Background: a fan outside an oven's side wall circulates the cavity's air. This part closes the fan's room and carries the motor's bracket. Datum: fan axis on the wall's outer face; y back, z up.
- Impeller 100 mm across; its back lies 13 mm off the wall. It turns on a 6 mm spacer tube that passes through this part.
- Four hollow ribs in the wall, each 18 mm high, at z = -55, -33, -11 and 11, from y = -133 to 87. They must become closed air ducts, joined to the fan's room.
- M3 studs 6 mm long at y = -137.5 and 94, z = -55 and 11, and at (0, 65).
- The bracket has two M3 threads at y = ±47 and stands 19.6 mm off the wall.
- Keep clear of hinge parts below z = -68, weld nuts in front of y = -143.5, sensors above z = 35 in front of y = -94, and 16 mm heater bushes at (±60, 66).
- Cavity air at cooking heat; 200,000 a year.

One drawn sheet does both jobs: a cup round the impeller, and a flat flange that closes the ribs. It is 0.6 mm galvanised DX51D, blanked, drawn, then pierced and trimmed.

The cup is 116 mm wide at its mouth and 19 mm deep inside, with 3 degrees of draft. That leaves 7 mm or more round the impeller's tips and 6 mm behind its disc, enough for the heads of the two bracket screws.

The flange runs from y = -142.5 to 99 and from z = -67.5 to 27, so it overlaps all four ribs on every side. Above that it follows a 140 mm circle round the cup, which passes the heater bushes with 11 mm to spare.

Five 3.6 mm holes fit the studs. An 8 mm hole lets the spacer turn with 1 mm of clearance all round, which keeps the leak of hot air small.

The part in CadQuery (millimetres):

```python
"""Fan shroud. Here x points back, y up and z away from the wall's outer face; the origin is the oven's, so the fan's axis stands at FAN_AT."""

from math import radians, tan
import cadquery as cq

HEIGHT = 255
DEPTH = 270
FOOT_H = 20
TOP = FOOT_H + HEIGHT
SKIN = 0.6
RIB_FRONT = 32
RIB_REAR = 252
LEVEL_PITCH = 22
LEVELS = [92 + LEVEL_PITCH * k for k in range(4)]
RIBS = [z + LEVEL_PITCH / 2 for z in LEVELS]  # the middle of the rib above each level
M3_CLEAR = 3.6
FAN_AT, SHROUD_D, SHROUD_H, SHROUD_RIM, SHROUD_PCD = (165, LEVELS[-1]), 116, 19, 140, 130
DUCTS = (22.5, LEVELS[0] - 1.5, 264, RIBS[-1] + 16)  # the shroud's flange closes the hollow ribs, which lead the air to the front and the rear
BRACKET_PITCH = 94
SHROUD_STUDS = [(y, z) for y in (RIB_FRONT - 4.5, RIB_REAR + 7) for z in (RIBS[0], RIBS[-1])] + [(FAN_AT[0], FAN_AT[1] + SHROUD_PCD / 2)]


def panel(u0, v0, u1, v1, z, height):
    """Raises a rectangle between two corners."""
    return (
        cq.Workplane("XY", origin=(0, 0, z))
        .center((u0 + u1) / 2, (v0 + v1) / 2)
        .rect(u1 - u0, v1 - v0)
        .extrude(height)
    )


def shroud_form(lift, draft=3, crest=4, root=2.5):
    """The form that the sheet lies on; lift is 0 under the sheet and its thickness on top."""
    pad = (
        cq.Workplane("XY", origin=(*FAN_AT, lift))
        .circle(SHROUD_D / 2 + lift * tan(radians(45 - draft / 2)))
        .extrude(SHROUD_H, taper=draft)
        .faces(">Z").edges().fillet(crest + lift)
    )
    return (
        panel(-20, FOOT_H, DEPTH + 40, TOP, -5, 5 + lift)
        .union(pad)
        .edges("%CIRCLE").edges("<Z").fillet(root - lift)
    )


def shroud_holes():
    brackets = [(FAN_AT[0] + s * BRACKET_PITCH / 2, FAN_AT[1]) for s in (-1, 1)]
    return (
        cq.Workplane("XY", origin=(0, 0, -20))
        .pushPoints(SHROUD_STUDS + brackets).circle(M3_CLEAR / 2)
        .extrude(80)
        .pushPoints([FAN_AT]).circle(4)
        .extrude(80)
    )


outline = (
    cq.Workplane("XY", origin=(0, 0, -20))
    .moveTo(FAN_AT[0] - SHROUD_RIM / 2, FAN_AT[1])
    .threePointArc((FAN_AT[0], FAN_AT[1] + SHROUD_RIM / 2), (FAN_AT[0] + SHROUD_RIM / 2, FAN_AT[1]))
    .close()
    .extrude(80)
    .union(panel(*DUCTS, -20, 80).edges("|Z").fillet(5))
)

# The sheet that lies on the form, trimmed and pierced.
result = (
    shroud_form(SKIN)
    .cut(shroud_form(0))
    .intersect(outline)
    .cut(shroud_holes())
)
```
